Four microphones listen through holes in the top of a robot's plastic head. Sound from inside the head must not reach them.

- Microphones: four round rubber boots, 9.7 mm across, with level tops on a 40 × 24 mm grid.
- Head: two halves that close from front and back, with a seam over the middle of the grid. Port holes of 3 mm lie over the boots.
- The gap between the level of the boots' tops and the head is 2.5 mm at the ports and 3 mm at the seam, where no boot stands. It varies with the mouldings.
- The part is stuck to the boots first; the head halves then slide over it.
- 100 a year.

The gap is uneven and changes from head to head, so the seal must be soft and thicker than the gap. I use a 4 mm foam sheet. It is squeezed by a little over a third at the ports, where it matters most. At the seam no boot backs it, so the head only bends it down there by 1 mm. It presses lightly enough for the head halves to slide over.

One pad serves all four microphones. A single piece is easier to place than four rings, and it also covers the seam between the ports, though it doesn't seal it tightly. At 52 × 36 mm it reaches past the boots by just over 1 mm on every side.

The holes are 4 mm, half a millimetre wider all round than the ports, so a small shift doesn't cover one. Between each hole and its boot's edge about 2.8 mm of foam does the sealing. Laser cutting makes the outline and holes in one pass.

The model, in CadQuery:

```python
"""Microphone gasket."""

import cadquery as cq

MIC_PORTS = (40, 24)
MIC_GASKET = (52, 36, 4)
MIC_GASKET_T = 4
MIC_GASKET_HOLE = 4

length, width, corner_radius = MIC_GASKET

gasket = (
    cq.Workplane("XY")
    .rect(length, width)
    .extrude(MIC_GASKET_T)
    .edges("|Z")
    .fillet(corner_radius)
    .faces(">Z")
    .workplane()
    .rarray(*MIC_PORTS, 2, 2)
    .hole(MIC_GASKET_HOLE)
)

result = gasket
```
